The operator's console needs its right-hand side panel, which also carries the emergency stop. Behind it are a 230 V supply and switchgear, so the material must not keep a flame going.

Take the lower front corner of the opening as datum. The opening is 380 mm from front to rear, 720.4 mm high in front and 858.7 mm at the rear, with a straight 20° slope on top. Posts and rails have grooves 9 mm deep all round, with gaskets for 4 mm sheet.

The stop button has a 22 mm thread and a 40 mm head. Its centre is 50 mm behind the datum and 670 mm above it, where the operator's hand falls. Indoor use; 10 a year.

Switchgear behind the panel decides the material: ABS of flame class V0, 4 mm thick to suit the gaskets. It also insulates, so a loose wire cannot make the panel live.

The outline follows the opening with 7 mm of lap on every side, measured square to each edge. The blank is 394 mm wide and about 732 mm high in front and 876 mm at the rear. Two millimetres remain at the grooves' floors.

One 22.5 mm hole takes the stop button. Its 40 mm head clears the front post by 50 − 20 = 30 mm, which leaves room for fingers. The sloping edge costs nothing extra on a CNC router. Keep the sheet off a laser, which melts and chars ABS and drives off poisonous hydrogen cyanide. The panel stays flat and needs no screws, since the frame closes round it.

The model, in CadQuery:

```python
"""Stop side, seen from outside, with its front toward -x.

The origin is the middle of the opening's lower edge, halfway through the sheet; the brief's datum lies at x = -190.
"""

import math
import cadquery as cq

PROFILE = 40
WIDE_RAIL = 80
PANEL_T = 4
PANEL_LAP = 7
LOW_RAIL_Z = 124
LOW_RAIL_TOP = LOW_RAIL_Z + WIDE_RAIL / 2
CONSOLE_PITCH = 420
DESK_Z = 927
DESK_SLOPE = 20
SIDE_RAIL = CONSOLE_PITCH - PROFILE
DESK_BACK_Z = DESK_Z + SIDE_RAIL * math.tan(math.radians(DESK_SLOPE))

SLOPE_DROP = PROFILE / math.cos(math.radians(DESK_SLOPE))
# width, and height at the left and right edge
width, left, right = SIDE_RAIL, DESK_Z - SLOPE_DROP - LOW_RAIL_TOP, DESK_BACK_Z - SLOPE_DROP - LOW_RAIL_TOP
STOP_HOLE = 22.5
STOP_AT = (-140, 670)

sheet = (
    cq.Workplane("XY")
    .polyline([(-width / 2, 0), (width / 2, 0), (width / 2, right), (-width / 2, left)])
    .close()
    .offset2D(PANEL_LAP, "intersection")
    .moveTo(*STOP_AT)
    .circle(STOP_HOLE / 2)
    .extrude(PANEL_T / 2, both=True)
)

result = sheet
```
